The propeller motor of our spraying drone turns on two sealed bearings, each 12 × 28 × 8 mm. This part ties the spinning lid to their inner rings.

Take the underside of the lower bearing as zero. The bearings stand at 0 to 8 mm and 18 to 26 mm, with a spacer between the inner rings. The lid rests on the upper inner ring and has a 12.036 mm bore from 26 to 31.5 mm, which slides over this part. An M5 × 16 countersunk screw comes down through it, and its tip reaches 22 mm. Below the lower bearing, the fixed mount begins at −3 mm. The inner rings are 17 mm across outside.

The rotor pulls up with 260 N at most, at 4,000 rpm, and the lower bearing has to take that pull. Torque passes outside this part. Spray gets into the motor. Six a craft, 1,800 a year.

This is a tie bolt more than a shaft: 260 N of pull and no torque. Free-cutting stainless steel 303 is strong enough, turns fast and stands the spray once passivated.

A head of 16 mm sits under the lower bearing. It touches only the inner ring, which is 17 mm across, and passes the lift into it. It is 2 mm thick, so 1 mm stays free above the fixed mount.

The journal is 12.006 mm, a light press in both inner rings so that they don't creep. It ends at 31 mm, half a millimetre short of the floor of the lid's bore. The screw can therefore draw lid, rings, spacer and head into one stack before the shaft touches the lid.

The M5 thread is 11 mm deep, and the screw uses 9 mm of it. A 0.5 mm chamfer leads the journal in.

CAD program (OpenSCAD, mm):

```openscad
// Motor shaft.

$fn = 96;
eps = 1;

BEARING = [12, 28, 8];                          // 6001-2RS with C3 clearance
BEARING_Z = [48, 66];
SHAFT_TOP = 79;
SHAFT_HEAD = [16, 2];

PITCH = 0.8;                                    // M5
TAP_D = 5;
TAP_DEPTH = 11;

JOURNAL = BEARING[0] / 2 + 0.003;
SHAFT_SKIN = [
    [JOURNAL - 0.5, SHAFT_TOP],
    [JOURNAL, SHAFT_TOP - 0.5],
    [JOURNAL, BEARING_Z[0]],
    [SHAFT_HEAD[0] / 2, BEARING_Z[0]],
    [SHAFT_HEAD[0] / 2, BEARING_Z[0] - SHAFT_HEAD[1]]
];


// What the drill and tap take away, down from the origin.
module tapped_hole(d, depth, pitch) {
    r = d / 2;
    core = r - pitch / 2;
    end = depth + 3 * pitch;
    rotate_extrude()
        polygon([
            [0, eps], [r, eps], [r, -depth],
            [core, -depth], [core, -end], [0, -end - 0.6 * core]
        ]);
}


// Its head takes the thrust into the lower bearing, whose underside, the brief's zero, is z = 48 here.
// The torque goes from the magnets straight to the hub.
module motor_shaft() {
    difference() {
        rotate_extrude()
            polygon(concat(
                [[0, SHAFT_TOP]],
                SHAFT_SKIN,
                [[0, BEARING_Z[0] - SHAFT_HEAD[1]]]
            ));
        translate([0, 0, SHAFT_TOP])
            tapped_hole(TAP_D, TAP_DEPTH, PITCH);
    }
}


motor_shaft();
```
